- Mounting plate for a 24 V truck's power electronics; it must pass their heat to a steel bulkhead.
- Datum: x from the carriage's face toward the drive end, y from the truck's centre, z from the floor. The bulkhead's rear face, at x 568, takes the plate. The bulkhead has M6 threads at y 257 and 409, z 219 and 776.
- Room: y 240 to 432, z 194 to 796.
- Each unit has two M5 screws side by side. Centre (y, z) and screw pitch:
  - traction controller (333, 382), 156
  - steering controller (333, 272), 132
  - busbar (333, 477), 156
  - contactors (368, 728), (368, 640), (368, 552), 70
  - fuses (283, 728), (283, 640), 46
  - double fuse (285, 552), 62
- The units weigh about 4 kg; the widest is 172 mm.
- They are fitted at the bench, before the plate goes into the truck.
- Yearly need: 200.

Heat decides the material. Aluminium 6061 conducts roughly three times as well as steel, so it spreads the controllers' heat over the whole plate before it enters the bulkhead. I leave it bare, because paint would add resistance at both faces.

The plate is flat and laser-cut, 180 x 585 x 8 mm. The width just takes the 172 mm units, and the height leaves 11 mm free below and 6 mm above.

Eight millimetres gives an M5 thread 1.6 diameters of length, which is enough in aluminium for 4 kg of equipment. All 18 unit holes are tapped in the plate itself, so nobody has to hold nuts behind it and the rear face stays flat against the bulkhead.

Four 6.6 mm holes near the corners take the M6 screws. Removing those frees the complete panel once its cables are off.

The model, in build123d:

```python
"""Controller plate. Carries the power electronics, and passes their heat to the bulkhead."""

from build123d import *

WALL = 8
MID_X = 560
BAY_X = MID_X + WALL
PANEL_Y, PANEL_W, PANEL_Z0, PANEL_Z1, PANEL_T = 333, 180, 205, 790, 8
PANEL_FACE = BAY_X + PANEL_T
PANEL_SCREWS = [(PANEL_Y + s * 76, z) for s in (1, -1) for z in (PANEL_Z0 + 14, PANEL_Z1 - 14)]
BUSBAR = ((PANEL_Y, 477), (172, 28, 25), 156)
TRACTION = ((PANEL_Y, 382), (172, 120, 55), 156)
STEERING = ((PANEL_Y, 272), (150, 90, 42), 132)
CONTACTOR = ((PANEL_Y + 35, 728), (84, 70, 60), 70)
FUSE = ((PANEL_Y - 50, 728), (60, 80, 30), 46)
SECOND_CONTACTOR = ((PANEL_Y + 35, 640), *CONTACTOR[1:])
PUMP_FUSE = ((PANEL_Y - 50, 640), *FUSE[1:])
CHARGE_CONTACTOR = ((PANEL_Y + 35, 552), *CONTACTOR[1:])
BRANCH_FUSES = ((PANEL_Y - 48, 552), (76, 80, 30), 62)
FREE = {3: 3.4, 4: 4.5, 5: 5.5, 6: 6.6, 8: 9, 10: 11, 12: 13.5, 16: 17.5}  # ISO 273 clearance holes
SIDES = (1, -1)
WAYS = {"+x": (1, 0, 0), "-x": (-1, 0, 0), "+y": (0, 1, 0), "-y": (0, -1, 0), "+z": (0, 0, 1), "-z": (0, 0, -1)}
CUT = Mode.SUBTRACT


def across(x):
    """Sketch plane (y, z); extrudes toward +x."""
    return Plane.YZ.offset(x)


def profile(plane, points):
    """A closed outline; a third number rounds that corner."""
    with BuildSketch(plane) as sketch:
        Polygon(*[p[:2] for p in points], align=None)
        for p in points:
            if len(p) > 2 and p[2]:
                fillet(sketch.vertices().sort_by_distance((p[0], p[1], 0))[0], p[2])
    return sketch.sketch


def box(u0, u1, v0, v1, r=0):
    return [(u0, v0, r), (u1, v0, r), (u1, v1, r), (u0, v1, r)]


def spots(way, level, points):
    """Places on the face at that level, each with its z pointing out of the face."""
    k = "xyz".index(way[1])
    x_dir = (0, 1, 0) if k == 0 else (1, 0, 0)
    return [Location(Plane((*p[:k], level, *p[k:2]), x_dir, WAYS[way])) for p in points]


def drill(places, d, depth):
    with Locations(*places):
        Cylinder(d / 2, depth, align=(Align.CENTER, Align.CENTER, Align.MAX), mode=CUT)


def unit_screws(unit):
    (y, z), _, pitch = unit
    return [(y + s * pitch / 2, z) for s in SIDES]


PANEL_UNIT_SCREWS = [p for unit in (TRACTION, STEERING, BUSBAR, CONTACTOR, SECOND_CONTACTOR, CHARGE_CONTACTOR, FUSE, PUMP_FUSE, BRANCH_FUSES) for p in unit_screws(unit)]

with BuildPart() as part:
    extrude(profile(across(BAY_X), box(PANEL_Y - PANEL_W / 2, PANEL_Y + PANEL_W / 2, PANEL_Z0, PANEL_Z1, 8)), PANEL_T)
    drill(spots("+x", PANEL_FACE, PANEL_SCREWS), FREE[6], PANEL_T)
    drill(spots("+x", PANEL_FACE, PANEL_UNIT_SCREWS), 5, PANEL_T)

result = part.part
```
